- Holds a petrol engine's tail pipe on its silencer.
- The pipe is stainless 304, 22 mm outside with a 1.5 mm wall. It stands square on the silencer and is welded to this part.
- From the pipe's axis, the silencer has two M6 threads at 24 mm, one on each side. The screws' flanged heads are 14.2 mm across.
- The silencer's top is flat and 72 mm wide along the line of the threads; across that line there is 50 mm of room.
- The pipe weighs about 0.2 kg. It rises 147 mm and bends away to one side, square to the line of the threads, where it ends 148 mm out, so it shakes with the engine.
- Hot exhaust gas, rain on hot metal.
- 300 a year.

Heat and rain would soon burn off paint, and the pipe is stainless, so the flange is 304 as well and welds to it without a mixed joint. It is a flat piece, laser cut from 3 mm sheet.

The middle hole is 22.3 mm. The pipe slips through it, but in 3 mm of sheet it could still lean by over 4°. So a jig holds it square for welding, with its end flush with the flange's underside and its bend square to the line of the screws. The two screw holes are 6.6 mm.

The outline follows the load: an 18 mm radius round the pipe, tapering to 9 mm round each screw. That makes it 66 mm long, inside the silencer's 72 mm. Between the pipe and each screw's flange nearly 6 mm stays free for the weld bead.

The pipe's own pull is small. Even at ten times its weight it is 20 N. It acts at the pipe's centre of mass, though, about 115 mm from the foot, and so tips the flange with 2.3 N m over its edge, 18 mm from the line of the screws. That pulls on each screw with about 64 N, which an M6 holds easily.

The part in CadQuery (millimetres):

```python
"""Pipe flange."""

import math
import cadquery as cq


def polar(radius, angle, centre=(0, 0)):
    return centre[0] + radius * math.cos(math.radians(angle)), centre[1] + radius * math.sin(math.radians(angle))


SIDES = (-1, 1)  # right, left
LIGHT = 3
CLEAR = {3: 3.4, 4: 4.5, 5: 5.5, 6: 6.6, 8: 9, 10: 11, 12: 13.5}  # clearance holes, ISO 273
TAIL_PIPE = (22, 1.5)
PIPE_BOLTS = [(0, s * 24) for s in SIDES]

low, high = PIPE_BOLTS
lean = math.degrees(math.asin((18 - 9) / high[1]))  # where the straight flanks touch the round ends

flange = (
    cq.Workplane("XY")
    .moveTo(*polar(18, -lean))
    .threePointArc((18, 0), polar(18, lean))
    .lineTo(*polar(9, lean, high))
    .threePointArc(polar(9, 90, high), polar(9, 180 - lean, high))
    .lineTo(*polar(18, 180 - lean))
    .threePointArc((-18, 0), polar(18, 180 + lean))
    .lineTo(*polar(9, 180 + lean, low))
    .threePointArc(polar(9, -90, low), polar(9, -lean, low))
    .close()
    .pushPoints([(0, 0)])
    .circle((TAIL_PIPE[0] + 0.3) / 2)
    .pushPoints(PIPE_BOLTS)
    .circle(CLEAR[6] / 2)
    .extrude(LIGHT)
)

result = flange
```
